The shelf on a transport robot has four uprights, and this is the plain one, used three times: 1,200 a year. Heights start at the top of the steel foot under it. The foot is held by one M8 countersunk screw on the upright's axis, which reaches 22 mm in. Horizontal rails, 30 mm square, meet two adjacent sides at right angles, with their top faces at 63.5, 441.5 and 806.5 mm; nothing should stand above the last but a cap. Panels with edges 7.6 mm thick fit between the uprights and must reach 7.5 mm into them. The customer may want to move levels later. Goods put about 225 N on each upright, and a 250 N push at the top pulls one up with about 240 N. The two outer sides face people and should be smooth.

Levels that can move call for slots, so I saw the post from 30 x 30 mm aluminium profile, 806.5 mm long and flush with the top rail. Two adjacent faces have 8.2 mm slots. They take the panels' edges, 8 mm deep, and the rails can be clamped behind their 2.2 mm lips at any height, with no drilling.

The two outer faces are closed, and an 11 mm radius joins them where people brush past.

The pull of 240 N goes through the foot's screw, so the core matters. A 6.8 mm bore runs through a 14 mm square core and is tapped M8 at the bottom; 3 mm of metal stays round the thread. It is tapped 26 mm deep, 4 mm more than the screw needs. The open bore at the top takes a pressed-in cap. Anodising keeps the surface clean to the touch.

The part in FreeCAD (millimetres):

```python
"""Shelf post."""

import FreeCAD as App
import Part
from FreeCAD import Vector

HEIGHT = 352
PROFILE = 30
POST_R = 11
SLOT, SLOT_LIP, SLOT_WIDE, SLOT_DEEP = 8.2, 2.2, 16.5, 8  # slot 8 of the 30 profile system
POST_CORE = (6.8, 14, 1)
PROFILE_WALL = 1.8
LEVELS = (427, 805, 1170)  # top faces of the rails above the floor; the post starts at POST_Z, the foot's top
FOOT_T = 8
POST_THREAD = 26
FOAM_GAP = 3.5
FOOT_Z = HEIGHT + FOAM_GAP
POST_Z = FOOT_Z + FOOT_T
Z = Vector(0, 0, 1)


def prism(points, length):
    corners = [Vector(x, y, 0) for x, y in points]
    return Part.Face(Part.makePolygon(corners + corners[:1])).extrude(Z * length)


def rounded_bar(size, radius, corner, length):
    """Square bar around the Z axis, with a radius of its own on the -X -Y corner."""
    def at_corner(edge):
        return edge.CenterOfMass.x + edge.CenterOfMass.y < -size + 0.01

    def upright(shape):
        return [e for e in shape.Edges if e.BoundBox.ZLength > length / 2]

    bar = Part.makeBox(size, size, length, Vector(-size / 2, -size / 2, 0))
    bar = bar.makeFillet(radius, [e for e in upright(bar) if not at_corner(e)])
    return bar.makeFillet(corner, [e for e in upright(bar) if at_corner(e)])


def profile_bar(corner, core, length):
    """Two slotted faces, and two closed ones with the rounded corner between them."""
    face, web = PROFILE / 2, 1.3
    lip, floor, (hole, boss, radius) = face - SLOT_LIP, face - SLOT_DEEP, core

    hollows = rounded_bar(PROFILE - 2 * PROFILE_WALL, 2 - PROFILE_WALL, corner - PROFILE_WALL, length)
    hollows = hollows.common(prism([(-face - web, face), (-face, -face), (face, -face - web)], length))
    rib = Part.makeBox(2 * PROFILE, PROFILE_WALL, length, Vector(-PROFILE, -PROFILE_WALL / 2, 0))
    hollows = hollows.cut(rib.rotated(Vector(0, 0, 0), Z, 45))
    hollows = hollows.cut(rounded_bar(boss, radius, radius, length))

    bar = rounded_bar(PROFILE, 2, corner, length).cut(hollows)
    half = [(face + 1, SLOT / 2), (lip, SLOT / 2), (lip, SLOT_WIDE / 2), (SLOT_WIDE / 2 + web, SLOT_WIDE / 2), (floor, floor - web)]
    slot = prism(half + [(x, -y) for x, y in half[::-1]], length)
    for turn in (0, 90):
        bar = bar.cut(slot.rotated(Vector(0, 0, 0), Z, turn))
    return bar.cut(Part.makeCylinder(hole / 2, length))


post = profile_bar(POST_R, POST_CORE, LEVELS[2] - POST_Z)
post = post.cut(Part.makeCylinder(8 / 2, POST_THREAD))

result = post.removeSplitter()
Part.show(result)
```
